Where a driverless truck's flank ends, a steel foot block stands 14 mm further in than the flank. Low guard rails, up to 100 mm high, line the routes, and the truck can scrape along them. We want a sacrificial piece on the block's outer face, so that the block and its welds aren't worn.

The block's face is 113 mm long, measured forward from the front bulkhead, and reaches from 48 mm above the floor to well over 180 mm. The block is mild steel. The new piece must not stand out beyond the flank, and its front corners must be rounded. There is one on each side of the truck, so 400 a year.

Scraping wears steel away, so the piece needs thickness more than strength. I use 12 mm S235 plate, which fills most of the 14 mm step and stays 2 mm inside the flank.

It is 108 mm long and 60 mm high, from 52 to 112 mm above the floor, and so covers the face a 100 mm rail can reach. It ends 4 mm short of the block's lower and front edges. That ledge takes a fillet weld, which then lies behind the rubbing face. The two front corners have a 4 mm radius.

Laser cutting gives the whole outline in one step, with nothing to drill. The plate is symmetrical through its thickness, so the same piece fits left and right.

The part in CadQuery (millimetres):

```python
"""Rub plate. x = 0 is the middle of its thickness; y runs forward, with the front bulkhead's face at y = 672; z is the height above the floor under the truck."""

import cadquery as cq

PLATE = 25  # bulkhead, deck, floor and carriage plate
SIDE_T = 12
FLOOR_LOW = 23
FLOOR_TOP = FLOOR_LOW + PLATE
BULKHEAD_Y = 647
BULKHEAD_FACE = BULKHEAD_Y + PLATE


plate = (
    cq.Workplane("XY", origin=(0, BULKHEAD_FACE + 1, FLOOR_TOP + 4))
    .box(SIDE_T, 781 - (BULKHEAD_FACE + 1), 112 - (FLOOR_TOP + 4), centered=(True, False, False))
    .edges("|X and >Y")
    .fillet(4)
)

result = plate
```
